Where each arm of a spraying drone leaves the body's shell, spray and rinsing water must be kept out. The arm is an octagonal bar, 35 mm across flats with 9 mm chamfers and 3 mm corner radii, and is pushed in from outside after the seal is in place. The shell's wall is 2.5 mm thick and has a notch that opens upward: its floor is 20 mm below the arm's axis and 19 mm wide, 45 degree corners lead to 40 mm of width, and it widens to 42 mm at the rim, 27 mm above the axis. A canopy skirt with foam tape closes over the rim from outside, and ends 21 mm above the axis. Inside, 5 mm are free behind the wall. Six go on each aircraft, 6,000 a year.

The seal has to fill an open notch and also grip a bar that slides through it, which calls for moulded rubber. EPDM stands weather and water-based sprays.

Its body repeats the notch and is 3 mm thick, 0.5 mm more than the wall, so that the foam tape bears on it at the rim. It drops in from above. A 2 mm flange behind the wall, 52 mm wide, covers the notch's edges and keeps the boot from being drawn outward; it uses 2 of the 5 mm there. With the flange alone, the entering arm can drag the boot inward through the 3 mm that are left, which takes its 3 mm body right out of the notch. So a second lip lies outside the wall: 2 mm thick, 3 mm past the notch's floor and sides, and ending 18 mm above the axis, 3 mm under the canopy skirt. The groove between flange and lip leaves the wall 0.5 mm of play. It is an undercut, so the mould needs a split middle plate. The bore is wetted with water before the arm is pushed in, so that the arm drags less.

Round the arm a collar 9 mm long has 3.4 mm walls. Its bore is 0.9 mm under size on every face, 33.2 mm across flats, so the arm stretches it by about 5%. A tight bore would catch the arm's sawn end, so the outer mouth flares to 36.2 mm.

The part in FreeCAD (millimetres):

```python
"""Arm boot. Seals an arm where it leaves the shell; x = 0 is the inside of the shell's wall."""

import math
import FreeCAD as App
import Part
from FreeCAD import Vector

ARM_Z = 527
WALL = 2.5
SHELL_TOP = 554
ARM_AF = 35
ARM_CHAMFER = 9
ARM_CORNER = 3
BOOT_WALL, BOOT_FLANGE, BOOT_LENGTH, BOOT_GRIP = 2.5, 26, 9, 0.9
LIP_REACH, LIP_TOP, LIP_T = 3, 18, 2  # the lip outside the wall: its reach past the notch, its top above the arm's axis, its thickness


def outline(points, corner=0, x=0):
    """A closed outline, with rounded corners, as a wire across the x axis."""
    points = [Vector(x, y, z) for y, z in points]
    if not corner:
        return Part.makePolygon([*points, points[0]])
    arcs = []
    for before, point, after in zip([points[-1], *points[:-1]], points, [*points[1:], points[0]]):
        back = (before - point).normalize()
        ahead = (after - point).normalize()
        half = back.getAngle(ahead) / 2
        setback = corner / math.tan(half)
        middle = point + (back + ahead).normalize() * (corner / math.sin(half) - corner)
        arcs.append((point + back * setback, middle, point + ahead * setback))
    edges = []
    for arc, following in zip(arcs, [*arcs[1:], arcs[0]]):
        edges.append(Part.Arc(*arc).toShape())
        edges.append(Part.LineSegment(arc[2], following[0]).toShape())
    return Part.Wire(edges)


def extrude(wire, length):
    """The solid that an outline sweeps along x."""
    return Part.Face(wire).extrude(Vector(length, 0, 0))


def octagon(grow=0):
    """The inner arm's section, grown on every face."""
    a = ARM_AF / 2 + grow
    b = ARM_AF / 2 - ARM_CHAMFER + grow * math.tan(math.radians(22.5))
    return [(a, -b), (a, b), (b, a), (-b, a), (-a, b), (-a, -b), (-b, -a), (b, -a)]


def boot_seat(grow=0, top=SHELL_TOP - ARM_Z):
    """The notch that a boot fills: the lower half of its collar, open upward."""
    a, b = octagon(BOOT_WALL + grow)[1]
    return [(-b, -a), (b, -a), (a, -b), (a + 1, top), (-a - 1, top), (-a, -b)]


flange = extrude(outline([(-BOOT_FLANGE, -BOOT_FLANGE + 2), (BOOT_FLANGE, -BOOT_FLANGE + 2), (BOOT_FLANGE, SHELL_TOP - ARM_Z), (-BOOT_FLANGE, SHELL_TOP - ARM_Z)], 3), -2)
seat = extrude(outline(boot_seat()), WALL + 0.5)
lip = extrude(outline(boot_seat(LIP_REACH, LIP_TOP), x=WALL + 0.5), LIP_T)  # keeps the entering arm from dragging the boot inward
collar = extrude(outline(octagon(BOOT_WALL), ARM_CORNER + BOOT_WALL), BOOT_LENGTH)
bore = extrude(outline(octagon(-BOOT_GRIP), ARM_CORNER - BOOT_GRIP, -20), 40)

# a flared mouth for the arm
taper = 3.5 * math.tan(math.radians(25))
mouth = Part.makeLoft([
    outline(octagon(0.6), ARM_CORNER + 0.6, BOOT_LENGTH),
    outline(octagon(0.6 - taper), ARM_CORNER + 0.6 - taper, BOOT_LENGTH - 3.5),
], True, True)

p = flange.fuse(seat).fuse(lip).fuse(collar).removeSplitter()
result = p.cut(bore).cut(mouth).removeSplitter()
Part.show(result)
```
